A ball-shaped camera looks out through the hood of an underwater robot. Two identical rings, one on each side of the panel, hold it; the user aims it by hand before a dive.

- Panel: flat, 3 mm thick, with a 48 mm hole and three 4.5 mm holes evenly spaced on a 29 mm radius.
- Ball: 46 mm across, its centre in the middle of the panel's thickness. Behind it is a 38 mm barrel.
- Aim: at least 14° each way. It must stay put under way.
- Each ring presses an O-ring, 44 x 2 mm, on the ball.
- Three M4 socket screws with 7 mm heads join the rings. They are worked from outside only, so the 7 mm locknuts inside must not turn.
- Lamps on the panel start 40 mm from the camera's axis.
- Sea water; 600 a year.

Both rings are the same piece, turned from acetal tube, then milled for the screws. Acetal keeps its size in water.

The ring is 70 mm across and 8 mm high. A recess of 48 mm bore, 5.6 mm deep, holds the O-ring against a lip. That puts the cord's centre 23.8 mm from the ball's centre, where 24 mm would just touch, so it is squeezed 0.2 mm. This gives friction, but a thumb can still turn the ball once the screws are slackened.

The lip's bore is 45 mm and clears the ball by about 0.6 mm, so only rubber touches it. Height and bore also set the aim: the barrel meets the inner ring at about 16°.

Each screw hole ends in a hexagonal pocket, 7.4 mm across flats and 2.5 mm deep. On the inner ring it keeps the nut from turning; on the outer one it sinks the screw's head.

CAD program (OpenSCAD, mm):

```openscad
// Camera ring. One on each side of the shell; each presses an O-ring 44 x 2 on
// the camera's ball. The nuts are trapped, so that the screws can be slackened
// from outside to aim it

$fn = 96;

CAMERA_HOLE = 48;
RING_D = 70;
RING_HEIGHT = 8;
RING_RECESS = 5.6;
RING_BORE = 45;
RING_SCREW_R = 29;
NUT_POCKET = 7.4;
RING_POCKET = 2.5;

eps = 0.01;

function polar(radius, degrees) = radius * [cos(degrees), sin(degrees)];

RING_SCREWS = [for (a = [90, 210, 330]) polar(RING_SCREW_R, a)];

// Keeps an M4 nut from turning.
module nut_pocket() {
    offset(r = 1.2)
        offset(delta = -1.2)
            circle(r = NUT_POCKET / 2 / cos(30), $fn = 6);
}

module clamp() {
    difference() {
        rotate_extrude()
            polygon([
                [CAMERA_HOLE / 2, 0],
                [RING_D / 2, 0],
                [RING_D / 2, RING_HEIGHT],
                [RING_BORE / 2, RING_HEIGHT],
                [RING_BORE / 2, RING_RECESS],
                [CAMERA_HOLE / 2, RING_RECESS]
            ]);

        for (at = RING_SCREWS)
            translate(at) {
                translate([0, 0, -eps])
                    cylinder(r = 2.25, h = RING_HEIGHT + 2 * eps);
                translate([0, 0, RING_HEIGHT - RING_POCKET])
                    linear_extrude(RING_POCKET + eps)
                        nut_pocket();
            }
    }
}

clamp();
```
